- Carries the magnetic flux and the squirrel cage of a four-pole induction motor, built round the shaft of a milling spindle.
- Duty: 6.4 Nm continuously at 12,000 rpm, top speed 24,000 rpm at 800 Hz. Cooling is by air only.
- Shaft: ground steel seat, 40.07 mm in diameter. The core passes its torque to this seat.
- Stator: bore 65.8 mm, 120 mm long, 24 slots. The radial air gap must be 0.3 to 0.5 mm.
- Cage: aluminium, die-cast through the core. Its end rings lie on both end faces, between 49 and 64 mm in diameter, and must join every bar. Leakage has to stay low at 800 Hz.
- Steel balance rings, 48 mm across at the hub, rest on both end faces inside the cage's end rings.
- 1,500 a year.

The stator's 24 teeth pass a point on the rotor 24 × 400 = 9,600 times a second at top speed. I therefore stack the core from stamped 0.35 mm electrical sheet, which keeps eddy currents small. It is 120 mm long, like the stator, and ground to 65 mm outside, for a gap of 0.4 mm.

There are 22 slots, so the rotor's teeth can't all line up with the stator's 24 and lock at standstill. Each slot is 4 mm wide and 6.5 mm deep, between radii of 25.35 and 31.85 mm, so the end rings cover it fully. The teeth between them are 3.8 mm at the narrowest. A 1.5 mm mouth opens each slot to the air gap and keeps leakage low. The casting die has to close these mouths with a sleeve.

Inside the slots a closed ring of 5.35 mm remains, which grips the shaft and holds the teeth at speed. The bore is 40 mm and is shrunk on with 0.07 mm. That takes at least 0.07 / (40 × 0.000012) = 146 K of heating.

The part in CadQuery (millimetres):

```python
"""Rotor core."""

import cadquery as cq

CORE_L = 120
ROTOR_D = 65
ROTOR_BORE = 40
BARS = 22
BAR_R = 28.6
BAR_SIZE = (6.5, 4)
BAR_MOUTH = 1.5


rotor_bars = (
    cq.Workplane("XY")
    .polarArray(BAR_R, 0, 360, BARS)
    .slot2D(*BAR_SIZE)
    .extrude(CORE_L)
)

bar_mouths = (
    cq.Workplane("XY")
    .polarArray(BAR_R, 0, 360, BARS)
    .rect(BAR_SIZE[0], BAR_MOUTH, centered=(False, True))
    .extrude(CORE_L)
)

core = (
    cq.Workplane("XY")
    .circle(ROTOR_D / 2)
    .circle(ROTOR_BORE / 2)
    .extrude(CORE_L)
    .cut(rotor_bars)
    .cut(bar_mouths)
)

result = core
```
